The turning part of a robot's hinge. It takes torque from a ring gear inside and passes it to a saddle outside.
- Datum: hinge axis and the drum's middle plane.
- Housing faces stand 10.5 mm to each side.
- Bearing rings: one at each end, 75.08 mm outside, 2.5 wide; they run on a 59.8 mm journal.
- Ring gear: 73.95 mm outside, 4.5 wide, face 1.5 left of the middle; three 2 mm tapping screws (0, 180, 270°) and two 2 mm pins (28.1° to each side of the top), all at radius 35. A 1.5 mm stop plate lies on its outer side.
- Saddle: hollowed to radius 39; four 2 mm tapping screws at 7 and 20° to each side of the top, and one 2 mm dowel at the top, all 0.5 right of the middle.
- Right of the gear a flat cable rolls in a loop. It needs a channel 5 mm wide and 7 high, away from the teeth, and a 5 mm way out at the top.
- Torque: 1.4 N m held, 2.2 N m peak.
- Quantity: 50 a year.

One rib does most of the work here. It stands 4 mm wide inside the drum, carries the gear on its left face, takes the saddle's screws from outside and parts the cable from the teeth. Its bore of 60.8 mm clears the journal.

I turn the drum from acetal tube, which wastes less than solid bar, though over half of it still goes to chips, and drill it in a jig. It is 78 mm across to fit the saddle and 20.5 mm wide, which leaves 0.25 mm to each housing face. The 74 mm bore leaves a 2 mm wall; the ends open to 75 mm, so the bearing rings press in by 0.08 mm against a step.

The saddle's screws need depth, so their holes run 6.5 mm deep, through the wall into the rib. The dowel carries the torque: 2.2 / 0.039 = 56 N at the peak, or 8.8 MPa over 2 × 3.2 mm. Pin and dowel holes are 0.05 mm tight. A 5 mm hole beside the rib lets the cable out.

CAD program (build123d, mm):

```python
"""Drum. Its rib carries the ring gear and the saddle's screws, and keeps the flat cable from the teeth.

The hinge axis is z, with right at +z; the top is +y, which is 90 degrees for the ring gear's screws and pins.
"""

import math
from build123d import *

BIG_PILOT = 1.6
FRAME_DRILL = 6.5
FLEX_HOLE = 5
RING_TEETH = 64
RING_SCREW_R = 35
RING_SCREW_ANGLES = (0, 180, 270)
RING_PIN_ANGLES = [90 + side * 5 * 360 / RING_TEETH for side in (-1, 1)]
DOWEL_D = 2
DRUM_D, DRUM_HALF = 78, 10.25
DRUM_BORE, DRUM_SEAT, DRUM_RIB, DRUM_RIB_BORE = 74, 75, (-1.5, 2.5), 60.8
BEARING_RING_W = 2.5
ACETAL_TIGHT = 0.05
FLEX_X = (DRUM_RIB[1] + DRUM_HALF - BEARING_RING_W) / 2
SADDLE_ANGLES = (-20, -7, 7, 20)
SADDLE_SCREW_X, SADDLE_DOWEL_DEEP = sum(DRUM_RIB) / 2, 3.2
ADD, CUT = Mode.ADD, Mode.SUBTRACT
UPRIGHT = (Align.CENTER, Align.CENTER, Align.MIN)
Y = Vector(0, 1, 0)
Z = Vector(0, 0, 1)


def polar(radius, degrees):
    return radius * math.cos(math.radians(degrees)), radius * math.sin(math.radians(degrees))


def rod(at, way, d, length, mode=ADD):
    """A boss or a hole from a point along a direction."""
    with Locations(Plane(at, z_dir=way)):
        Cylinder(d / 2, length, align=UPRIGHT, mode=mode)


def drilled(at, way, d, depth):
    """A blind hole that ends in the drill's point."""
    rod(at, way, d, depth, CUT)
    with Locations(Plane(Vector(at) + way * depth, z_dir=way)):
        Cone(d / 2, 0, 0.3 * d, align=UPRIGHT, mode=CUT)


def turned(outline, mode=ADD):
    """A body of revolution about z through (radius, z) corners."""
    with BuildSketch(Plane.XZ, mode=Mode.PRIVATE) as section:
        Polygon(*outline, align=None)
    revolve(section.sketch, Axis.Z, mode=mode)


def drum_section():
    step, (rib_from, rib_to) = DRUM_HALF - BEARING_RING_W, DRUM_RIB
    outer, seat, bore, rib, edge = DRUM_D / 2, DRUM_SEAT / 2, DRUM_BORE / 2, DRUM_RIB_BORE / 2, 0.3
    end = [(bore, step), (seat, step), (seat, DRUM_HALF - edge), (seat + edge, DRUM_HALF), (outer - edge, DRUM_HALF), (outer, DRUM_HALF - edge)]
    return [(rib, rib_to), (bore, rib_to), *end, *((r, -z) for r, z in reversed(end)), (bore, rib_from), (rib, rib_from)]


with BuildPart() as drum:
    turned(drum_section())
    for angles, d in ((RING_SCREW_ANGLES, BIG_PILOT), (RING_PIN_ANGLES, DOWEL_D - ACETAL_TIGHT)):
        for angle in angles:
            rod((*polar(RING_SCREW_R, angle), DRUM_RIB[0]), Z, d, DRUM_RIB[1] - DRUM_RIB[0], CUT)
    for angle in SADDLE_ANGLES:
        way = Vector(polar(1, 90 + angle))
        drilled(way * DRUM_D / 2 + SADDLE_SCREW_X * Z, -way, BIG_PILOT, FRAME_DRILL)
    drilled((0, DRUM_D / 2, SADDLE_SCREW_X), -Y, DOWEL_D - ACETAL_TIGHT, SADDLE_DOWEL_DEEP)
    rod((0, DRUM_BORE / 2 - 0.5, FLEX_X), Y, FLEX_HOLE, 3, CUT)

result = drum.part
```
